- Job: drives the input of the hollow reducer that turns a welding robot on its base. Cables pass through its middle.
- Datum: the end face of the reducer's input sleeve, heights upward.
- Sleeve: 96 mm outside, 52 mm bore, six M5 threads on an 82 mm circle.
- Mating pinion: module 2, 21 teeth, 20° pressure angle, axis 95 mm away, teeth from −3 to 19 mm.
- A fixed steel tube, 45 mm outside, stands in the bore. A 45 × 62 × 8 shaft seal between tube and gear keeps the grease in.
- Torque 38 N m at peak; speed 850 rpm, both ways.
- Runs in grease, for the robot's life.
- 600 a year.

A 95 mm centre distance at module 2 leaves 74 teeth for this wheel. The peak torque puts only 38 / 0.074 = 510 N on the teeth. Wear and noise at 6.6 m/s matter more than strength, so the gear is 16MnCr5, hobbed, case hardened and ground.

The teeth are 20 mm wide, and the pinion overlaps them by 1 mm at each end. The lower face has a 96 mm recess, 2 mm deep, which drops over the sleeve and centres the gear. The six screws then only clamp.

Their heads sink into 6 mm counterbores, so nothing stands above the top face. The seal sits in a 62 mm seat in that same face, 8 mm deep, with 5 mm of steel between it and the counterbores. Below it the bore narrows to 52 mm, like the sleeve's.

The model, in build123d:

```python
"""J1 centre gear. Heights count from the robot's foot; the end face of the reducer's input sleeve lies at 243."""

import math
from collections import namedtuple
from build123d import *

X, Y, Z = Vector(1, 0, 0), Vector(0, 1, 0), Vector(0, 0, 1)
DRAFT = math.tan(math.radians(1.5))  # castings and mouldings
LEAD_IN = 0.5
REAM_ROOM = 0.6  # the drill goes so much deeper than the reamer
CLEARANCE = {3: 3.4, 4: 4.5, 5: 5.5, 6: 6.6, 8: 9, 10: 11, 12: 13.5, 14: 15.5}
COUNTERBORE = {3: 6.5, 4: 8, 5: 10, 6: 11, 8: 15, 10: 18, 14: 24}


def facing(point, way):
    """The plane through a point that looks the given way."""
    way = Vector(way).normalized()
    return Plane(point, x_dir=Y if abs(way.X) > 0.9 else X - way * way.X, z_dir=way)


def level(z):
    return Plane.XY.offset(z)


def polar(r, angle):
    return r * math.cos(math.radians(angle)), r * math.sin(math.radians(angle))


def circle_of(centre, way, diameter, count, start=0.0):
    """The points of a bolt circle."""
    plane = facing(centre, way)
    return [plane.from_local_coords(polar(diameter / 2, start + 360 * k / count)) for k in range(count)]


def moved(points, by):
    return [Vector(p) + Vector(by) for p in points]


def wrapped(wheels, inset=0.0):
    """The outline of a cord laid anticlockwise round circles (u, v, r); it passes inside those with a negative r."""
    wheels = [(Vector(u, v), r - inset) for u, v, r in wheels]
    if len(wheels) == 1:
        return Wire.make_circle(wheels[0][1], Plane(wheels[0][0]))
    normals = []
    for (a, ra), (b, rb) in zip(wheels, wheels[1:] + wheels[:1]):
        normals.append(math.degrees(math.atan2((b - a).Y, (b - a).X) - math.acos((ra - rb) / (b - a).length)))
    edges = []
    for k, (c, r) in enumerate(wheels):
        sweep = (normals[k] - normals[k - 1]) % 360 - (360 if r < 0 else 0)
        arc = [c + Vector(polar(r, normals[k - 1] + sweep * f)) for f in (0, 0.5, 1)]
        c2, r2 = wheels[(k + 1) % len(wheels)]
        edges += [Edge.make_three_point_arc(*arc), Edge.make_line(arc[2], c2 + Vector(polar(r2, normals[k])))]
    return Wire(edges)


def prism(wheels, plane, *heights, inset=0.0, draft=DRAFT):
    """An outline drawn from the plane to one height or two, leaning in by the draft on either side of the plane."""
    heights = sorted({*heights, 0} if len(heights) == 1 or draft and heights[0] * heights[1] < 0 else heights)
    if not draft:
        return Solid.extrude(Face(plane.offset(heights[0]) * wrapped(wheels, inset)), plane.z_dir * (heights[1] - heights[0]))
    return Solid.make_loft([plane.offset(h) * wrapped(wheels, inset + abs(h) * draft) for h in heights], ruled=True)


def plate(wheels, plane, *heights, inset=0.0):
    return prism(wheels, plane, *heights, inset=inset, draft=0)


def section_of(profile):
    """A face from points (u, v), or (u, v, radius) where the corner is rounded."""
    with BuildSketch() as sketch:
        Polygon(*[p[:2] for p in profile], align=None)
        for u, v, r in (p for p in profile if len(p) == 3):
            fillet(sketch.vertices().sort_by_distance((u, v, 0))[0], r)
    return sketch.sketch.face()


def turned(profile, plane=Plane.XY):
    """A profile (radius, height) revolved about the plane's normal."""
    return plane.location * Solid.revolve(Plane.XZ * section_of(profile), 360, Axis.Z)


def cut(*solids):
    add(list(solids), mode=Mode.SUBTRACT)


Flat = namedtuple("Flat", "name plane wheels height opening", defaults=(0,))  # a faced seat, round an opening
Pocket = namedtuple("Pocket", "name plane wheels height")
Bore = namedtuple("Bore", "name plane d height core fit island", defaults=(0, False, 0))  # core: as cast; fit: H7, with a lead-in
Holes = namedtuple("Holes", "name points way d depth kind pitch counterbore sunk point", defaults=("drill", 0, 0, 0, 0))  # point: the angle of a conical floor


def clear(name, points, way, size, depth, sunk=0):
    """Clearance holes for screws of that size, counterbored so deep."""
    return Holes(name, moved(points, (0, 0, 0)), Vector(way).normalized(), CLEARANCE[size], depth, "drill", 0, COUNTERBORE[size] if sunk else 0, sunk)


def core_hole(holes):
    """Diameter and depth of the drill under a thread."""
    return round((holes.d - holes.pitch) * 10 + 0.01) / 10, holes.depth + 2 * holes.pitch


def tools_of(feature):
    """What a feature takes away."""
    f = feature
    if isinstance(f, (Flat, Pocket)):
        return [plate(f.wheels, f.plane, f.height)]
    if isinstance(f, Bore):
        r, inner = f.d / 2, f.island / 2
        mouth = [(r, f.height - LEAD_IN), (r + LEAD_IN, f.height)] if f.fit else [(r, f.height)]
        return [turned([(inner, 0), (r, 0), *mouth, (inner, f.height)], f.plane)]
    profile = [(f.d / 2, 0), (f.d / 2, -f.depth), (0, -f.depth), (0, 0)]
    if f.kind in ("tap", "ream"):
        d, depth = core_hole(f) if f.pitch else (f.d - 0.25, f.depth + REAM_ROOM)
        profile[2:3] = [(d / 2, -f.depth), (d / 2, -depth), (0, -depth)]
    if f.point:
        profile[2] = (0, -f.depth - f.d / 2 / math.tan(math.radians(f.point / 2)))
    if f.sunk:
        profile[:1] = [(f.counterbore / 2, 0), (f.counterbore / 2, -f.sunk), (f.d / 2, -f.sunk)]
    hole = turned(profile)
    return [facing(p, f.way).location * hole for p in f.points]


def machine(features):
    """Cuts the faces and bores one by one, then all holes."""
    for feature in features:
        if not isinstance(feature, Holes):
            cut(*tools_of(feature))
    holes = [tool for feature in features if isinstance(feature, Holes) for tool in tools_of(feature)]
    if holes:
        cut(*holes)


def chamfered(profile, *spots, size=LEAD_IN):
    """A turned profile with the corners of those numbers chamfered."""
    out = []
    for k, p in enumerate(profile):
        ways = [(Vector(q[:2]) - Vector(p[:2])).normalized() * size for q in (profile[k - 1], profile[(k + 1) % len(profile)])]
        out += [(round(p[0] + w.X, 4), round(p[1] + w.Y, 4)) for w in ways] if k in spots else [p]
    return out


Gear = namedtuple("Gear", "module teeth shift", defaults=(0,))
BACKLASH = 0.05  # of the module, on each wheel


def tip_radius(gear):
    return gear.module * (gear.teeth / 2 + 1 + gear.shift)


def flank(module, teeth, shift=0.0, backlash=BACKLASH):
    """Radius and half angle of a 20 degree involute tooth, from root to tip."""
    r, alpha = module * teeth / 2, math.radians(20)
    base, root, tip = r * math.cos(alpha), r + module * (shift - 1.25), r + module * (shift + 1)
    half = (math.pi / 2 + 2 * shift * math.tan(alpha) - backlash) / teeth + math.tan(alpha) - alpha
    radii = [max(base, root) + (tip - max(base, root)) * f for f in (0, 0.12, 0.35, 0.65, 1)]
    points = [(q, math.degrees(half - math.tan(math.acos(base / q)) + math.acos(base / q))) for q in radii]
    return [(root, points[0][1])] * (root < base) + points


def tooth_gaps(gear, z0, z1):
    """The ring that a hob takes out of a blank; a tooth stands on +x."""
    side_of, step, edges = flank(*gear), 360 / gear.teeth, []
    for k in range(gear.teeth):
        rise, fall = ([Vector(*polar(r, k * step + s * a), z0) for r, a in side_of] for s in (-1, 1))
        if len(side_of) > 5:
            edges += [Edge.make_line(*rise[:2]), Edge.make_line(*fall[:2])]
        crest = [Vector(*polar(side_of[-1][0] + 0.2, k * step + s * side_of[-1][1]), z0) for s in (-1, 1)]
        edges += [Edge.make_spline(rise[-5:]), Edge.make_spline(fall[-5:]), Edge.make_line(rise[-1], crest[0]), Edge.make_line(*crest), Edge.make_line(crest[1], fall[-1]),
                  Edge.make_three_point_arc(fall[0], Vector(*polar(side_of[0][0], (k + 0.5) * step), z0), rise[0].rotate(Axis.Z, step))]
    return Solid.extrude(Face(Wire.make_circle(tip_radius(gear) + 2, level(z0)), [Wire(edges)]), Z * (z1 - z0))


J1_INPUT_D, J1_INPUT_TOP = 96, 243
J1_GEAR_BOLTS = circle_of((0, 0, J1_INPUT_TOP), Z, 82, 6)
J1_GEAR = Gear(2, 74)
J1_GEAR_LOW, J1_GEAR_HIGH = 241, 261
J1_GEAR_BLANK = chamfered([(26, J1_INPUT_TOP), (J1_INPUT_D / 2, J1_INPUT_TOP), (J1_INPUT_D / 2, J1_GEAR_LOW), (tip_radius(J1_GEAR), J1_GEAR_LOW),
                           (tip_radius(J1_GEAR), J1_GEAR_HIGH), (31, J1_GEAR_HIGH), (31, J1_GEAR_HIGH - 8), (26, J1_GEAR_HIGH - 8)], 2, 5)
J1_GEAR_HOLES = [clear("gear screws", moved(J1_GEAR_BOLTS, Z * (J1_GEAR_HIGH - J1_INPUT_TOP)), Z, 5, J1_GEAR_HIGH - J1_INPUT_TOP, sunk=6)]

with BuildPart() as gear:
    add(turned(J1_GEAR_BLANK))
    cut(tooth_gaps(J1_GEAR, J1_GEAR_LOW, J1_GEAR_HIGH))
    machine(J1_GEAR_HOLES)

result = gear.part
```
